Two of these beams carry a classroom robot's gripper, one on each side of its lift. Measure from the lift axis, forward positive.

- Pins 4.8 mm across enter from the inner face at -8 and +8 mm (the lift's disc) and at 40 and 56 mm (the gripper's bracket). Their collars are 5.9 mm across and sink 0.8 mm into that face. Their lips catch 7.0 mm behind it and need another 0.8 mm of depth.
- On one side an idle axle, 4.7 mm across, ends inside the beam at 0.

If the fingers jam 130 mm ahead, the stalled lift pushes there with 3.1 N, all through one beam. Pupils rebuild the arm often, so the beam should offer a hole at every 8 mm and fit either way round. We need 10,000 a year.

Pins from -8 to 56 mm on an 8 mm pitch make nine holes. The lip's catch at 7.0 mm plus 0.8 mm to sink it gives the thickness, 7.8 mm. I counterbore both faces alike, so the beam has no wrong side.

ABS is stiff and tough enough, and 10,000 a year pays for a simple two-plate mould. A solid bar would sink as it cools. So I core it between the holes from both faces, down to a 2 mm web with rims of about 1.1 mm, and leave a 1.2 mm ring round each hole. The outside is 7.4 mm wide at mid-thickness and tapers by 0.55 degrees toward each face, so it leaves both mould halves.

The weakest loaded section runs through the hole at 8 mm. There 3.1 N x 122 mm = 378 N mm acts on about 45 mm3, which is 8 MPa. ABS stands about 40.

The model, in FreeCAD:

```python
"""Beam 9, about its front hole at mid-thickness: x runs to the rear, the lift axis is at x = 56, and z runs through the thickness."""

import math
import FreeCAD as App
import Part
from FreeCAD import Vector

X = Vector(1, 0, 0)
Z = Vector(0, 0, 1)
P = 8
GAP = 0.1  # every face stands back so far from the grid
THICK = P - 2 * GAP
HALF = THICK / 2
WIDE, BORE, CBORE, CBORE_DEPTH = 7.4, 4.9, 6.2, 0.8
RING_R = 3.66
WEB = 2.0
POCKET_W = 5.2
DRAFT = 0.55
SLOPE = math.tan(math.radians(DRAFT))


def turned(*profile, angle=360):
    """A solid of revolution about z from (radius, z) corners."""
    points = [Vector(r, 0, z) for r, z in profile]
    face = Part.Face(Part.makePolygon(points + points[:1]))
    return face.revolve(Vector(0, 0, 0), Z, angle)


def bar(x, length, *profile):
    """A prism along x from (y, z) corners."""
    points = [Vector(x, y, z) for y, z in profile]
    return Part.Face(Part.makePolygon(points + points[:1])).extrude(X * length)


def pin_hole():
    """Through a beam, counterbored at both ends."""
    step = HALF - CBORE_DEPTH
    upper = [(BORE / 2 + step * SLOPE, step), (CBORE / 2, step), (CBORE / 2 + SLOPE, step + 1), (0, step + 1)]
    return turned(*[(r, -z) for r, z in reversed(upper)], (BORE / 2, 0), *upper)


def waist_pocket(width=POCKET_W, depth=(THICK - WEB) / 2, ring=RING_R):
    """The coring between two holes that lie along x, sunk from z = 0."""
    root = 0.1
    height = root + depth
    inset = height * SLOPE
    top, floor = width / 2, width / 2 - inset
    pocket = bar(-(P - 2) / 2, P - 2, (-top, root), (-floor, -depth), (floor, -depth), (top, root))
    rings = [Part.makeCone(ring + inset, ring, height, Vector(x, 0, -depth)) for x in (-P / 2, P / 2)]
    return pocket.cut(rings)


def core_out(beam, places, width=POCKET_W):
    """Cores a beam from both faces at each x."""
    upper = waist_pocket(width).translated(Vector(0, 0, HALF))
    lower = upper.rotated(Vector(0, 0, 0), X, 180)
    return beam.cut([pocket.translated(Vector(x, 0, 0)) for x in places for pocket in (upper, lower)])


def beam_blank(length, wide=WIDE):
    """The solid of a beam that runs along x from one hole to another."""
    root, tip = wide / 2, wide / 2 - HALF * SLOPE
    middle = bar(0, length, (-tip, -HALF), (tip, -HALF), (root, 0), (tip, HALF), (-tip, HALF), (-root, 0))
    end = turned((0, -HALF), (tip, -HALF), (root, 0), (tip, HALF), (0, HALF), angle=180)
    front = end.rotated(Vector(0, 0, 0), Z, 90)
    rear = end.rotated(Vector(0, 0, 0), Z, -90).translated(Vector(length, 0, 0))
    return middle.multiFuse([front, rear]).removeSplitter()


holes = 9

beam = beam_blank((holes - 1) * P)
beam = beam.cut([pin_hole().translated(Vector(n * P, 0, 0)) for n in range(holes)])
beam = core_out(beam, [(n + 0.5) * P for n in range(holes - 1)])

result = beam
Part.show(result)
```
